Under a folding table's top, one rail on each side joins the top to two crossed leg frames. This is the right one. One frame is hinged to it; the other has a bar that drops into it from below and must lift out again.

Datum: middle of the upper face; "forward" is towards the bar.
- Hinge: an 8 mm sleeve, 229.3 back, 21.1 down.
- Bar end: 19.8 mm across, axis 229.3 forward and 21.1 down, reaching 16 mm past the rail's inner face.
- Screws, 4 × 50 with 8 mm heads, up into the top at 290 back, 10 forward and 290 forward; they may enter it by 20 mm.
- When folded, a leg lies 2.5 mm off the inner face, over a point 170 forward and 30 down. A rubber buffer, 12 across and 12 long, must grip it there.
- Loads: 375 N down at the middle; the bar pushes forward with 287 N and up with 207 N, and the hinge pulls back as hard.
- Outdoors, uncoated; 3,000 a year.

The rail is a beam and a tie at once. With 375 N on a 458 mm span it sees 43 N·m, and 28 × 45 mm of teak bears that with about 6 MPa at the middle screw hole.

The notch is cut 17 mm into the inner face, which gives the bar 1 mm of end play and leaves 11 mm of rail outside. The roof's corners have the bar's radius. The far wall is straight below its rounded corner, which takes the thrust at about 2 MPa, with 61 mm of rail behind it. The notch is 24 mm wide; only its near wall flares, to a 30 mm mouth, so the bar finds its way in.

Notch and hinge hole are cut in one clamping, since their distance sets how the legs stand. The hinge hole is 8.2 mm.

Screw heads are sunk 15 mm, which leaves 30 mm of wood under them and 20 mm of screw for the top. The buffer's hole is 11.5 mm, to grip the rubber, and 8.5 deep. So 3.5 mm stands out and the leg squeezes it by 1 mm. The length is 600 mm.

The model, in CadQuery:

```python
"""Right rail."""

from math import cos, radians, sin
import cadquery as cq

LEFT, RIGHT = SIDES = (-1, 1)
TOP_T = 25
HEIGHT = 730
UNDERSIDE = HEIGHT - TOP_T
FIT = 0.2
EDGE_R = 2
LEAN, CROSS_Z, ARM = 34, 344, 410
HEAD_Y, HEAD_Z = ARM * sin(radians(LEAN)), CROSS_Z + ARM * cos(radians(LEAN))
RAIL_L, RAIL_H, RAIL_T, RAIL_CORNER_R = 600, 45, 28, 5
SCREW_HEAD = 8
SCREW_HOLE = 4.5
SINK_D = 9
SINK_DEPTH = 15
SCREW_Y, SCREW_OFFSET = 290, 10  # the middle screw is off centre, so a reversed rail misses its pilot
BUFFER_DEPTH = 8.5
BUFFER_AT = (170, -30)
BUFFER_HOLE = 11.5  # grips the rubber
PIVOT_DROP = UNDERSIDE - HEAD_Z
SCREWS = {side: (-SCREW_Y, side * SCREW_OFFSET, SCREW_Y) for side in SIDES}
PIVOT_HOLE = 8.2
BAR_HOLE = 20
NOTCH_W, NOTCH_DEPTH, NOTCH_MOUTH, FLARE_DROP = 24, 17, 30, 26  # only the near wall flares
BAR_END_D = BAR_HOLE - FIT
NOTCH_Y = HEAD_Y + BAR_END_D / 2  # the far wall


def notch(inner_face, depth):
    """Seen from the side, from the middle of the rail's upper face. It opens downward."""
    near, roof = NOTCH_Y - NOTCH_W, BAR_END_D / 2 - PIVOT_DROP
    return (
        inner_face
        .polyline([(NOTCH_Y, -RAIL_H), (NOTCH_Y, roof), (near, roof), (near, -FLARE_DROP), (NOTCH_Y - NOTCH_MOUTH, -RAIL_H)])
        .close()
        .extrude(depth)
        .edges("|X and >Z")
        .fillet(BAR_END_D / 2)
    )


side = RIGHT

inner_face = cq.Workplane("YZ", origin=(-side * RAIL_T / 2, 0, 0))
underside = cq.Workplane(cq.Plane(origin=(0, 0, -RAIL_H), xDir=(-1, 0, 0), normal=(0, 0, -1)))
screws = [(0, y) for y in SCREWS[side]]

body = (
    cq.Workplane("YZ")
    .center(0, -RAIL_H / 2)
    .rect(RAIL_L, RAIL_H)
    .extrude(RAIL_T / 2, both=True)
    .edges("|X and <Z")
    .fillet(RAIL_CORNER_R)
    .faces("<X or >X")
    .edges()
    .fillet(EDGE_R)
)
body = body.cut(notch(inner_face, side * NOTCH_DEPTH))
body = body.cut(inner_face.pushPoints([BUFFER_AT]).circle(BUFFER_HOLE / 2).extrude(side * BUFFER_DEPTH))
body = body.cut(
    cq.Workplane("YZ")
    .center(-HEAD_Y, -PIVOT_DROP)
    .circle(PIVOT_HOLE / 2)
    .extrude(RAIL_T, both=True)
)
body = body.copyWorkplane(underside).pushPoints(screws).hole(SINK_D, SINK_DEPTH)
body = (
    body.copyWorkplane(underside.workplane(offset=-SINK_DEPTH))
    .pushPoints(screws)
    .cskHole(SCREW_HOLE, SCREW_HEAD, 90)
)

result = body
```
